The spray pump of a drone has no shaft seal. Magnets outside a closed cup turn the wheel inside it. Design that wheel.

- Datum: the floor of the pump chamber, with the 29 mm inlet in its middle. The chamber is 42.6 mm across and 10.5 mm high. Above it the cup is 21.4 mm wide inside, and at its middle it ends 33.5 mm up.
- Bearing: a carbon bush, 6 mm outside, pressed into the wheel. Its flange bears on the wheel 3.8 mm up, and its other end is at 33.2 mm.
- Magnet: a ring 20 x 10 x 14 mm, from 18.5 to 32.5 mm up, with a flat in its bore 4.2 mm from the axis. It must be held both ways.
- Duty: 6 L/min at about 1.9 bar and 9,000 rpm. The motor is rated at 0.08 N m.
- Axial float 0.3 mm each way from these places.
- Wetted by crop-protection liquids. Annual need: 60,000.

Head comes from tip speed. Vanes 40 mm across run at 18.8 m/s at 9,000 rpm, and a little over half of density times speed squared, 3.55 bar, gives the 1.9 bar. First samples must prove it.

Six straight radial vanes, 1.6 mm thick at the root and 7.2 mm high, stand on a 1.8 mm back plate. There is no front shroud, so vanes draw one way and the stem the other, in a simple mould. The vanes clear the chamber's floor by 0.8 mm, which covers the float.

The stem carries the magnet on a 10 mm seat with a matching flat, so torque passes by shape. A shoulder stops the magnet below. Above, the stem's end is heat-staked into a rim 11.6 mm across, which saves a screw or clip in the liquid. The rim, 0.7 mm high, takes 24 mm³, so the stem is moulded 0.6 mm longer than its finished length, which gives 26 mm³ to melt down. With 0.4 mm it would be 17 mm³, and the rim would not fill.

PP withstands the liquids and stakes well. The long bore is cored undersize and drilled to 6 mm, because mould draft would spoil the bush's fit.

The model, in build123d:

```python
"""Impeller. The stem's end is heat-staked over the magnet. z points up, and the chamber's floor, the brief's datum, is at z = 7.5."""

import math
from build123d import *

PITCH = {2.5: 0.45, 3: 0.5, 4: 0.7, 5: 0.8, 6: 1, 8: 1.25, 10: 1.5, 12: 1.5, 16: 1.5}  # ISO 261 threads: coarse, and from M12 fine
IMPELLER_BACK = 15.5
MAGNET_Z = 26
CUT = Mode.SUBTRACT
Z = Vector(0, 0, 1)


def tan(degrees):
    return math.tan(math.radians(degrees))


def rect(x0, x1, y0, y1, r=0):
    return [(x0, y0, r), (x1, y0, r), (x1, y1, r), (x0, y1, r)]


def inset(corners, by):
    """The outline moved inward; its corner radii follow."""
    points = [Vector(p[0], p[1]) for p in corners]
    turn = math.copysign(1, sum(a.cross(b).Z for a, b in zip(points, points[1:] + points[:1])))
    moved = []
    for k, p in enumerate(points):
        a, b = (p - points[k - 1]).normalized(), (points[(k + 1) % len(points)] - p).normalized()
        q = p + Z.cross(a + b) * (turn * by / (1 + a.dot(b)))
        r = corners[k][2] if len(corners[k]) > 2 else 0
        moved.append((q.X, q.Y, r and max(r - by * turn * math.copysign(1, a.cross(b).Z), 0.4)))
    return moved


def outline(corners, plane=Plane.XY):
    """A sketch through corners (x, y) or (x, y, radius)."""
    with BuildSketch(plane) as sketch:
        with BuildLine():
            Polyline(*[p[:2] for p in corners], close=True)
        make_face()
        for x, y, r in (p for p in corners if len(p) > 2 and p[2]):
            fillet(sketch.vertices().sort_by_distance((x, y, 0))[0], r)
    return sketch.sketch


def prism(corners, z0, z1, draft=0, mode=Mode.ADD, plane=Plane.XY):
    """Extrudes the outline from z0 to z1; it narrows on the way by the draft angle."""
    base = outline(corners, plane.offset(z0))
    if draft:
        loft([base, outline(inset(corners, abs(z1 - z0) * tan(draft)), plane.offset(z1))], ruled=True, mode=mode)
    else:
        extrude(base, amount=z1 - z0, dir=plane.z_dir, mode=mode)


def turned(profile, mode=Mode.ADD, plane=Plane.XY, at=(0, 0)):
    """Revolves a profile of (r, z) about the plane's normal."""
    origin = plane.from_local_coords((*at, 0))
    revolve(outline(profile, Plane(origin, plane.x_dir, -plane.y_dir)), Axis(origin, plane.z_dir), mode=mode)


def ring(outside, inside, z0, z1, mode=Mode.ADD, plane=Plane.XY):
    turned(rect(inside / 2, outside / 2, z0, z1), mode, plane)


def hole(at, along, d, depth, kind="drill", deep=None):
    """A drilled, reamed or tapped hole; deep is the length of a blind thread."""
    return dict(at=Vector(at), along=Vector(along), d=d, depth=depth, kind=kind, deep=deep)


def drill(holes):
    for h in holes:
        r, depth = h["d"] / 2, h["depth"]
        core = r - PITCH[h["d"]] / 2 if h["kind"] == "tap" else r
        mouth = [(r + 0.4, 0), (r, 0.4)] if h["kind"] == "ream" else [(r, 0)]
        wall = [(r, h["deep"]), (core, h["deep"]), (core, depth)] if h["deep"] else [(r, depth)]
        turned([(0, 0), *mouth, *wall, (0, depth + 0.6 * core)], CUT, Plane(h["at"], z_dir=h["along"]))


STEM_END, STAKE_STOCK = 40.7, 0.6  # the stock melts down into the rim
BUSH_D = 6
THRUST_T = 1.5
THRUST_Z = 8
PUMP_FLOAT = 0.3
IMPELLER_HUB = THRUST_Z + 2 * THRUST_T + PUMP_FLOAT
VANE_R, IMPELLER_R = 20, 20.4  # to the vanes' tips, and to the back plate's rim
IMPELLER_HOLES = [hole((0, 0, STEM_END + STAKE_STOCK), -Z, BUSH_D, 34)]
drilled = True
staked = True

end = STEM_END + (0 if staked else STAKE_STOCK)
with BuildPart() as impeller:
    turned([(2.4, IMPELLER_BACK), (2.5, IMPELLER_HUB), (4.9, IMPELLER_HUB), (5, IMPELLER_BACK), (IMPELLER_R, IMPELLER_BACK), (IMPELLER_R, 17.3), (6, 17.3), (5.8, MAGNET_Z),
            (4.98, MAGNET_Z), (4.98, 29), (4.85, end), (2.7, end)])
    for k in range(6):
        prism(rect(7.5, VANE_R, -0.8, 0.8), IMPELLER_BACK, 8.3, 1, plane=Plane.XY.rotated((0, 0, 60 * k)))
    prism(rect(4.2, 7, -5, 5), MAGNET_Z, 42, -0.6, CUT)  # flat for the magnet
    if staked:
        ring(11.6, 5, MAGNET_Z + 14, end)
    if drilled:
        drill(IMPELLER_HOLES)

result = impeller.part
```
